A camera mount locks when a small slider is pushed inward and lifts a brass cup. Datum: the mount's vertical axis, and the flat aluminium floor on which the slider runs.

The cup's underside is a 30 degree cone, rising outward from radius 9 mm at height 10 mm. The pushing axis is horizontal, 6.5 mm above the floor. The same part serves on both sides of the mount. On one side it is pushed by a steel screw with a flat 6.5 mm point, on the other by a spring 6.8 mm in outside diameter. Either one ends at radius 11.5 mm when the cup is tight.

A return spring fills the middle out to radius 7 mm, and the bore's wall is at 15.07 mm. The slider needs at least 1 mm of travel outward to free the cup. It lifts 1.1 kN, greased, thousands of times. Two go in each mount, so we need 400 a year.

High pressure and sliding call for a hard, smooth surface, so I choose 7075-T6 aluminium, hard anodised and greased. Blanks are sawn from flat bar and then milled.

The body lies between radii 8 and 13 mm. That leaves 1 mm to the return spring. With a width of 10 mm its outer corners meet the bore after 1.2 mm of outward travel, enough to free the cup. The foot is 5 x 10 mm, so 1.1 kN presses on the floor with 22 MPa.

The top isn't a flat ramp but a piece of hollow cone, matched to the cup in its tight position. It bears across its full width there, from radius 9 mm outward, where a flat ramp would touch along a line.

A pocket 7 mm wide and 1.5 mm deep in the outer face takes either the screw's point or the spring's end, so one part does for both sides.

The model, in CadQuery:

```python
"""Wedge. Slides on the floor, greased, and bears on the cup's cone from radius 9 mm outward; the origin is on the mount's axis, 7 mm below the floor."""

from math import radians, tan
import cadquery as cq

SPIGOT_H = 7
BALL_D = 30
BALL_Z = 37.5
CUP_Z = 17
CUP_CONE = 6
WEDGE, WEDGE_IN, WEDGE_OUT, WEDGE_W, POCKET_D, POCKET_DEPTH = 30, 8, 13, 10, 7, 1.5
SCREW_Z = 13.5
RAMP = tan(radians(WEDGE))


def wedge_height(r):
    return CUP_Z + (r - BALL_D / 2 + CUP_CONE) * RAMP


wedge = (
    cq.Workplane("XZ")
    .polyline([(WEDGE_IN - 1, SPIGOT_H), (BALL_D / 2, SPIGOT_H), *[(r, wedge_height(r)) for r in (BALL_D / 2, WEDGE_IN - 1)]])
    .close()
    .revolve(360, (0, 0, 0), (0, 1, 0))
    .intersect(
        cq.Workplane("XY", origin=((WEDGE_IN + WEDGE_OUT) / 2, 0, 0))
        .box(WEDGE_OUT - WEDGE_IN, WEDGE_W, BALL_Z, centered=(True, True, False))
    )
    .cut(
        cq.Workplane("YZ", origin=(WEDGE_OUT, 0, SCREW_Z))
        .circle(POCKET_D / 2)
        .extrude(-POCKET_DEPTH)
    )
)

result = wedge
```
